- Throws the light of 49 LEDs forward in a beam at least 90 degrees wide, and hides the live driver round them.
- Datum: the LED board's face, at the middle of the LEDs. Sizes in mm.
- LEDs: 7 x 7, pitch 9.5 across and 6.1 up, each 3.5 x 2.8.
- Round them on the board: screw heads 2.4 high at (-42, ±46), (0, ±31) and (42, ±22), and terminals 5.6 high at x 45, y -38 and -46.
- Housing: a ledge 11.3 in front of the board, round a 176 x 122 opening and inside a 186.8 x 132.8 rim. M3 holes at (±89.5, ±62.5).
- A seal with a 177 x 123 window lies 15.8 in front of the board.
- Dry, about 100 °C, beside mains parts.
- 50,000 a year.

Heat and mains parts call for a flame-retardant polycarbonate. Moulded in white, it needs no coating. The wall is about 1.5 mm throughout, and the shape opens along the mould's pull.

The throat is 63 x 44 mm, just clear of the LEDs, and ends 0.5 mm above the board. From there a steep funnel rises 4.8 mm to 69 x 48 mm. It lifts the rest of the reflector over the screw heads and terminals.

Four shallow slopes then run out to the 177 x 123 mm window, at about 10 degrees across and 15 degrees up. They stay low, so they leave the beam wide.

A flat brim of 185.4 x 131.4 mm lies on the ledge with 0.7 mm of play inside the rim, and takes the four screws. A short skirt above it reaches to 0.5 mm from the seal, so no gap shows.

CAD program (FreeCAD, mm):

```python
"""Reflector. The LED board's face is at z = 15.7, with the middle of the LEDs at x = 0, y = 0."""

import math

import FreeCAD as App
import Part
from FreeCAD import Vector


def corners(x, y):
    return [(x, y), (-x, y), (-x, -y), (x, -y)]


DRAFT = 1
SCREW_HOLE = 3.4
HEAD_W = 222
HEAD_H = 168
APERTURE = (22.5, 9)
PANE_Z = 33
LIP_T = 1.5
LIP_GAP = 0.5
THROAT, THROAT_Z, FUNNEL, FUNNEL_Z = (63, 44), 16.2, (69, 48), 21  # reflector
SKIRT, BRIM, REFLECTOR_WALL = (21, 10.5), (18.3, 3.2), 1.5
REFLECTOR_SCREWS = corners(89.5, 62.5)
FLANGE_Z = 27
LIP_Z = PANE_Z - LIP_T
RIM_Z = LIP_Z - LIP_GAP


def outline(shape, z, height, grow=0):
    """An outline of the head, grown all round and extruded from height z."""
    inset, radius = shape
    w = HEAD_W - 2 * (inset - grow)
    h = HEAD_H - 2 * (inset - grow)
    box = Part.makeBox(w, h, height, Vector(-w / 2, -h / 2, z))
    upright = [
        e
        for e in box.Edges
        if abs(e.Vertexes[0].Z - e.Vertexes[-1].Z) > height / 2
    ]
    return box.makeFillet(radius + grow, upright)


def drafted(shape, z, height, grow=0):
    """The same, with sides and corners that narrow upwards."""
    inset, radius = shape
    x = HEAD_W / 2 - inset - radius  # centres of the corners
    y = HEAD_H / 2 - inset - radius
    low = radius + grow
    high = low - height * math.tan(math.radians(2 * DRAFT))
    top = z + height

    along_x = [
        Vector(-x - low, -y, z),
        Vector(x + low, -y, z),
        Vector(x + high, -y, top),
        Vector(-x - high, -y, top),
    ]
    along_y = [
        Vector(-x, -y - low, z),
        Vector(-x, y + low, z),
        Vector(-x, y + high, top),
        Vector(-x, -y - high, top),
    ]
    block_x = Part.Face(Part.makePolygon(along_x + along_x[:1])).extrude(
        Vector(0, 2 * y, 0)
    )
    block_y = Part.Face(Part.makePolygon(along_y + along_y[:1])).extrude(
        Vector(2 * x, 0, 0)
    )

    rounds = []
    for i, (cx, cy) in enumerate(corners(x, y)):
        cone = Part.makeCone(low, high, height, Vector(), Vector(0, 0, 1), 90)
        cone.rotate(Vector(), Vector(0, 0, 1), 90 * i)
        cone.translate(Vector(cx, cy, z))
        rounds.append(cone)
    return block_x.multiFuse([block_y] + rounds).removeSplitter()


def rectangle(w, h, z):
    points = [Vector(x, y, z) for x, y in corners(w / 2, h / 2)]
    return Part.makePolygon(points + points[:1])


def funnel(behind=0):
    """The room in front of the reflector's slopes, or of a face so far behind them."""
    mouth = (HEAD_W - 2 * APERTURE[0], HEAD_H - 2 * APERTURE[0])
    sections = [
        rectangle(THROAT[0] + 2 * behind, THROAT[1] + 2 * behind, THROAT_Z),
        rectangle(FUNNEL[0] + behind, FUNNEL[1] + behind, FUNNEL_Z - behind),
        rectangle(mouth[0], mouth[1], RIM_Z - behind),
    ]
    return Part.makeLoft(sections, True, True)


skirt = drafted(SKIRT, FLANGE_Z, RIM_Z - FLANGE_Z)
skirt_room = drafted(
    SKIRT, FLANGE_Z, RIM_Z - FLANGE_Z - REFLECTOR_WALL, -REFLECTOR_WALL
)
slopes = funnel(REFLECTOR_WALL).common(outline(SKIRT, 0, RIM_Z, -REFLECTOR_WALL / 2))
screw_holes = [
    Part.makeCylinder(SCREW_HOLE / 2, PANE_Z, Vector(x, y, 0))
    for x, y in REFLECTOR_SCREWS
]

reflector = outline(BRIM, FLANGE_Z, REFLECTOR_WALL).fuse(skirt).removeSplitter()
reflector = reflector.cut(skirt_room)
reflector = reflector.fuse(slopes).removeSplitter()
reflector = reflector.cut(funnel())
for hole in screw_holes:
    reflector = reflector.cut(hole)

result = reflector.removeSplitter()
Part.show(result)
```
